- The front half of a robot's torso skin. It is fitted from the front after the arms are on, and meets a back half on the plane through the axis.
- Datum: the robot's axis at the floor.
- Lower neighbour: a metal ring, top 733 mm high, 381 mm wide and 257 mm deep. It stands 0.5 mm proud of the skin all round.
- Inside, three rails with flat faces 124.9 mm ahead of the axis, at heights 765, 1,055 and 1,125 mm.
- A console bracket is clamped through the skin to the upper two rails by M4 screws 82 mm to either side. The console weighs about 40 N and takes a push of 50 N.
- Console leads pass at the middle, 1,090 mm high, in a 28 mm way.
- Arm roots, 48 mm square at the skin, pass the sides 24 mm ahead of the axis, 1,144 mm high. Round pads, 100 mm across, cover them outside.
- Neck parts rise within 46 mm of the axis, measured across and fore and aft; a collar hides the shoulders' middle.
- 300 a year.

The skin is over 530 mm tall and carries nothing itself, so at 300 a year I vacuum form it in 3 mm ABS and paint it. The sides lean in 3° from the seam toward the front, which frees the half from its tool. The front stays flat where the console sits.

At the four console screws the skin is squeezed between rail and bracket, so the load passes through its thickness and doesn't bend it. The holes are 4.5 mm, and a 28 mm hole between them passes the leads.

As the arms are already on, closed holes for their roots wouldn't do. Notches 52 mm high run to the seam, so the half slides on from the front with about 2 mm to spare round each root. The arms' pads hide them. At the top a notch reaches 55 mm to each side and 55 mm forward for the neck. The lower edge and the seam each stand off by 0.3 mm.

The model, in CadQuery:

```python
"""Torso front."""

import math
import cadquery as cq

CLEAR = {3: 3.4, 4: 4.5, 5: 5.5, 6: 6.6, 8: 9}  # clearance holes, by thread

WALL = 3
SEAM = 0.3
WAIST_Z = 728
TRIM_T = 5
WAIST_A, WAIST_B, WAIST_CORNER, WAIST_DRAFT = 190, 128, 45, 3  # half width and half depth; the sides lean in from the seam
WAIST_SIDE = 60
TORSO_LOW = WAIST_Z + TRIM_T

TORSO_ROWS = [*[(z, WAIST_A, WAIST_B, 0, 0) for z in (700, 1130, 1190)], (1232, 182, 100, 0.2, 0), (1256, 146, 60, 0.5, 0), (1266, 80, 28, 0.8, 0), (1267, 24, 8, 1, 0)]
NECK_NOTCH = 55
CABLE_HOLE, CHEST_HOLE_Z = 28, 1090
SHOULDER_Y = -24
SHOULDER_Z = 1154
SPIGOT = 46
SPIGOT_DROP = 10
CHEST_X = 82
FRONT_RAILS = (765, 1055, 1125)


def waist_plan(count=72):
    """Evenly spaced points on the waist outline, as shares of its half width and half depth."""
    a, b = WAIST_A, WAIST_B
    lean = math.radians(WAIST_DRAFT)
    s, c = math.sin(lean), math.cos(lean)
    x = a - b * math.tan(lean)
    t = WAIST_CORNER * math.tan((math.pi / 2 - lean) / 2)  # from a corner to the ends of its arc
    u = WAIST_SIDE * math.tan(lean)
    half = (
        cq.Workplane("XY")
        .moveTo(0, b)
        .lineTo(x - t, b)
        .tangentArcPoint((x + t * s, b - t * c), relative=False)
        .lineTo(a - u * s, u * c)
        .tangentArcPoint((a - u * s, -u * c), relative=False)
        .lineTo(x + t * s, t * c - b)
        .tangentArcPoint((x - t, -b), relative=False)
        .lineTo(0, -b)
        .wire()
        .val()
    )
    steps = count // 2
    right = [(p.x / a, p.y / b) for p in half.positions([k / steps for k in range(steps + 1)])]
    return [*[(-px, py) for px, py in right], *right[-2:0:-1]]


def hoop_of(row, plan):
    z, a, b, roundness, shift = row
    return [(a * x * (f := 1 - roundness + roundness / math.hypot(x, y)), shift + b * y * f, z) for x, y in plan]


def eased(rows, plan, count):
    """Rows at even steps on the smooth curve that the given ones guide."""
    def mix(a, b, f):
        return [u + (v - u) * f for u, v in zip(a, b)]
    for _ in range(7):
        rows = [rows[0], *(mix(a, b, f) for a, b in zip(rows, rows[1:]) for f in (0.25, 0.75)), rows[-1]]
    hoops = [hoop_of(row, plan) for row in rows]
    run = [0]
    for a, b in zip(hoops, hoops[1:]):
        run.append(run[-1] + sum(map(math.dist, a, b)))
    eased_rows = []
    i = 0
    for k in range(count):
        s = run[-1] * k / count
        while run[i + 1] <= s:
            i += 1
        eased_rows.append(mix(rows[i], rows[i + 1], (s - run[i]) / (run[i + 1] - run[i])))
    return [*eased_rows, rows[-1]]


def knots(rows, plan, count):
    """The points that a skin passes through, hoop by hoop, each with its outward normal."""
    net = [[cq.Vector(*p) for p in hoop_of(row, plan)] for row in eased(rows, plan, count)]
    hoops = []
    for i, hoop in enumerate(net):
        below, above = net[max(i - 1, 0)], net[min(i + 1, count)]
        normals = [(hoop[(j + 1) % len(hoop)] - hoop[j - 1]).cross(above[j] - below[j]).normalized() for j in range(len(hoop))]
        hoops.append([(p, n * math.copysign(1, normals[0].y)) for p, n in zip(hoop, normals)])
    return hoops


def skin(rows, plan, count, wall=0):
    """A smooth upright solid, or the room that lies one wall inside it."""
    hoops = []
    for i, hoop in enumerate(knots(rows, plan, count)):
        points = [p - n * wall for p, n in hoop]
        if i in (0, count):
            level = sum(p.z for p in points) / len(points)
            points = [cq.Vector(p.x, p.y, level) for p in points]
        edge = cq.Edge.makeSpline(points, periodic=True, parameters=list(range(len(points) + 1)))
        hoops.append(cq.Wire.assembleEdges([edge]))
    return cq.Solid.makeLoft(hoops)


def torso_body(wall=0):
    return cq.Workplane(obj=skin(TORSO_ROWS, waist_plan(), 48, wall))


SPIGOT_Z, NOTCH = SHOULDER_Z - SPIGOT_DROP, SPIGOT + 6
CHEST_HOLES = [(x, z) for z in FRONT_RAILS[1:] for x in (CHEST_X, -CHEST_X)]

front_half = (
    cq.Workplane("XY", origin=(0, -300, TORSO_LOW + SEAM))
    .box(600, 300 - SEAM, 1400 - TORSO_LOW - SEAM, centered=(True, False, False))
)
neck = (
    cq.Workplane("XY", origin=(0, 0, 1200))
    .box(2 * NECK_NOTCH, 2 * NECK_NOTCH, 200, centered=(True, True, False))
)
shoulders = (
    cq.Workplane("XY", origin=(0, SHOULDER_Y - NOTCH / 2, SPIGOT_Z))
    .box(600, 10 - SHOULDER_Y + NOTCH / 2, NOTCH, centered=(True, False, True))
)
chest_holes = (
    cq.Workplane("XZ", origin=(0, 2 * WALL - WAIST_B, 0))
    .pushPoints(CHEST_HOLES)
    .circle(CLEAR[4] / 2)
    .extrude(4 * WALL)
)
cable_hole = (
    cq.Workplane("XZ", origin=(0, 2 * WALL - WAIST_B, CHEST_HOLE_Z))
    .circle(CABLE_HOLE / 2)
    .extrude(4 * WALL)
)

front = (
    torso_body()
    .intersect(front_half)
    .cut(torso_body(WALL))
    .cut(neck)
    .cut(shoulders)
    .cut(chest_holes)
    .cut(cable_hole)
)

result = front
```
